To fill a bicycle shock, something must hold its valve core open while air flows in. This pin does so. It stands in a brass cup, and heights are from the cup's floor.

- Floor: a 2.5 mm hole 4.8 mm deep, leading to the air supply. There is no other way in for the air.
- Round the pin stand a spring of 3.4 mm inside diameter and a sliding carrier with a 3.6 mm hole.
- The valve's rim meets a seal at 9.8 mm and stops at 7.8 mm. The core must stay shut until the seal has met the rim.
- The core's own pin lies from 0.25 mm above the rim to 0.9 mm below, and may be pushed in 2 mm.
- The core pushes back with up to 25 N.
- 50,000 pins a year, without brazing.

The tip's height settles whether the connector works. At 9.1 mm, the rim reaches the seal 0.7 mm before a level core is touched, and 0.45 mm before the highest. At the stop the core is lifted 1.3 mm if level, and 0.4 to 1.55 mm over the whole range, inside the 2 mm allowed.

The pin is 2.5 mm across, which leaves 0.45 mm a side within the spring and 0.55 mm in the carrier for air. The air enters by a 1.2 mm hole up the shank and leaves by a 1 mm cross hole 2 mm above the floor, so the tip stays solid where it pushes the core.

A 3.2 mm foot, 0.8 mm high, rests on the floor and takes the core's push, so the press fit need not. It also centres the spring. The 2.52 mm shank is pressed 4 mm into the hole.

It is turned from free-cutting brass, and the cross hole is drilled in a jig.

CAD program (OpenSCAD, mm):

```openscad
/*
Core pin. z = 0 is the cup's floor, and the tip points to -z: a height above the floor is -z here.

SEAL_Z and CUP_FLOOR are depths from the connector's mouth.
*/

$fn = 96;
eps = 0.01;

VALVE_L = 4.5;
SEAL_PROUD = 0.4;
CARRIER_L = 7.8;
CARRIER_TRAVEL = 1.6;
PIN_SETBACK = 0.7;  // an 8V1 core's pin lies 0.25 above to 0.9 below its rim: at the stop, 2 deep, it is lifted 1.55 to 0.4
// its foot centres the spring
CORE_PIN_D = 2.5;
CORE_FOOT_D = 3.2;
CORE_FOOT_L = 0.8;
CORE_SHANK_D = 2.52;
CORE_SHANK_L = 4;
// the air leaves the pin sideways
CORE_HOLE_D = 1.2;
CORE_HOLE_L = 2.7;
CORE_CROSS_D = 1;
CORE_CROSS_Z = -2;
CHAMFER = 0.3;
SEAL_Z = VALVE_L - SEAL_PROUD;
CUP_FLOOR = VALVE_L + CARRIER_L + CARRIER_TRAVEL;

function point_length(d) = d / 2 / tan(59);

tip = SEAL_Z + PIN_SETBACK - CUP_FLOOR;

module pin() {
    rotate_extrude()
        polygon([
            [0, tip],
            [CORE_PIN_D / 2 - CHAMFER, tip],
            [CORE_PIN_D / 2, tip + CHAMFER],
            [CORE_PIN_D / 2, -CORE_FOOT_L],
            [CORE_FOOT_D / 2, -CORE_FOOT_L],
            [CORE_FOOT_D / 2, 0],
            [CORE_SHANK_D / 2, 0],
            [CORE_SHANK_D / 2, CORE_SHANK_L - CHAMFER],
            [CORE_SHANK_D / 2 - CHAMFER, CORE_SHANK_L],
            [0, CORE_SHANK_L],
        ]);
}

module hole() {
    rotate_extrude()
        polygon([
            [0, CORE_SHANK_L + eps],
            [0, -CORE_HOLE_L - point_length(CORE_HOLE_D)],
            [CORE_HOLE_D / 2, -CORE_HOLE_L],
            [CORE_HOLE_D / 2, CORE_SHANK_L + eps],
        ]);
}

module cross_hole() {
    translate([0, 0, CORE_CROSS_Z])
        rotate([90, 0, 0])
            cylinder(d = CORE_CROSS_D, h = 2 * CORE_FOOT_D, center = true);
}

difference() {
    pin();
    hole();
    cross_hole();
}
```
